- Job: hold the two side plates of a robot welding gun parallel and in line with each other.
- Plates: 12 mm aluminium, inner faces 125 mm apart. Each has a 14 mm through hole on the bar's axis.
- The plates are closed on from left and right, and must come off again from outside.
- Next to the bar, an 8 mm hole lies 22 mm from its axis. It must stay free for robot mounts.
- Load: the clamping of the joint, and a share of the shocks of a 75 kg gun braked at 4 g.
- Surroundings: spatter and water drips.
- 600 a year.

The part has to set a distance and also put two holes in line, so one turned bar does both. The body is 20 mm in diameter and 125 mm long, and its shoulders set the gap. That leaves the neighbouring hole clear: 10 mm of bar and 4 mm of hole fit inside the 22 mm.

A 13.96 mm spigot at each end enters the 14 mm hole, so the plates cannot shift sideways by more than the fit. It is 8 mm long in a 12 mm plate. It therefore stops 4 mm below the outer face, and a screw pulls the plate against the shoulder rather than against the spigot.

Each end has an M10 thread 26 mm deep, because aluminium threads need length. The spigots have 0.5 mm chamfers to find their holes. 6061-T6 bar is light, turns well and needs no coating here.

CAD program (CadQuery, mm):

```python
"""Spacer bar."""

from math import radians, tan
import cadquery as cq

LEAD_IN = 0.5
DRILL_POINT = 140
SLIP_FIT = 0.04
G18, G14, G38 = 9.73, 13.16, 16.66
THREADS = {4: (0.7, 3.3), 5: (0.8, 4.2), 6: (1, 5), 8: (1.25, 6.8), 10: (1.5, 8.5), 12: (1.75, 10.2), 14: (1.5, 12.5), 16: (2, 14), 24: (1.5, 22.5),
           G18: (0.907, 8.8), G14: (1.337, 11.8), G38: (1.337, 15.25)}
PLATE_GAP = 125
INNER = PLATE_GAP / 2
BAR_D, BAR_THREAD_DEPTH = 20, 26
BAR_SPIGOT_D, BAR_SPIGOT_L = 14, 8  # the spigots put the two plates in line


def point_depth(d):
    return d / 2 / tan(radians(DRILL_POINT / 2))


def tapped(d, depth):
    """A blind thread; its tap drill goes two pitches deeper."""
    pitch, core = THREADS[d]
    end = depth + 2 * pitch
    return (
        cq.Workplane("XZ")
        .polyline([(0, 0), (d / 2, 0), (d / 2, -depth), (core / 2, -depth), (core / 2, -end), (0, -end - point_depth(core))])
        .close()
        .revolve(360, (0, 0), (0, 1))
    )


spigot_d, end = BAR_SPIGOT_D - SLIP_FIT, INNER + BAR_SPIGOT_L
thread = tapped(10, BAR_THREAD_DEPTH).translate((0, 0, end))
bar = (
    cq.Workplane("XY")
    .circle(spigot_d / 2)
    .extrude(end, both=True)
    .faces("<Z or >Z")
    .edges()
    .chamfer(LEAD_IN)
    .union(cq.Workplane("XY").circle(BAR_D / 2).extrude(INNER, both=True))
    .cut(thread)
    .cut(thread.mirror("XY"))
)

result = bar
```
